Operators watch a wafer stage through a window in a lifting door, and this is its pane. The door's aluminium skin leans 16 degrees from upright and has an opening 474 wide and 393 high with 3 corner radii. The pane is fitted from inside; the skin there stays flat for 42 below the opening, 59 above it and 65 at each side. Filtered air flows past at slight overpressure, the glare of the room should be cut, and the pane's weight has to stay low, since the door is lifted by hand. 60 a year.

Low weight and a tint point to acrylic sheet: at 4 thick the pane weighs 0.504 × 0.423 × 0.004 × 1190 = 1.0 kg, about half of what glass would. The tint comes in the sheet, so nothing needs coating.

It is a flat rectangle of 504 × 423, which laps the opening by 15 all round and stays on the skin's flat. The lap gives about 26,900 mm² to bond, and the pane's 10 N hardly loads it. With no holes there are no screws to crack the acrylic and no heads outside. The laser cuts the outline in one pass, with corners of 6.

CAD program (FreeCAD, mm):

```python
"""Scanner pane."""

import FreeCAD as App
import Part
from FreeCAD import Vector


def span(ends):
    return ends[1] - ends[0]


WIDTH = 2130
END = 58  # what the covers at each end take of the machine's width
HOOD_SEAM, DOOR_SEAM = 659, 1278
DOOR_GAP = 5
DOORS_X = ((HOOD_SEAM + DOOR_GAP / 2, DOOR_SEAM - DOOR_GAP / 2), (DOOR_SEAM + DOOR_GAP / 2, WIDTH - END))
WINDOW_MARGIN, WINDOW_RUN, PANE, PANE_LAP = 70, (42, 435), 4, 15  # the run is measured up the slope from the bend below the window

width = span(DOORS_X[0])

pane = Part.makeBox(
    width - 2 * (WINDOW_MARGIN - PANE_LAP),
    span(WINDOW_RUN) + 2 * PANE_LAP,
    PANE,
    Vector(WINDOW_MARGIN - PANE_LAP, WINDOW_RUN[0] - PANE_LAP, 0),
)
corners = [e for e in pane.Edges if abs(e.Length - PANE) < 1e-6]
pane = pane.makeFillet(6, corners)

result = pane
Part.show(result)
```
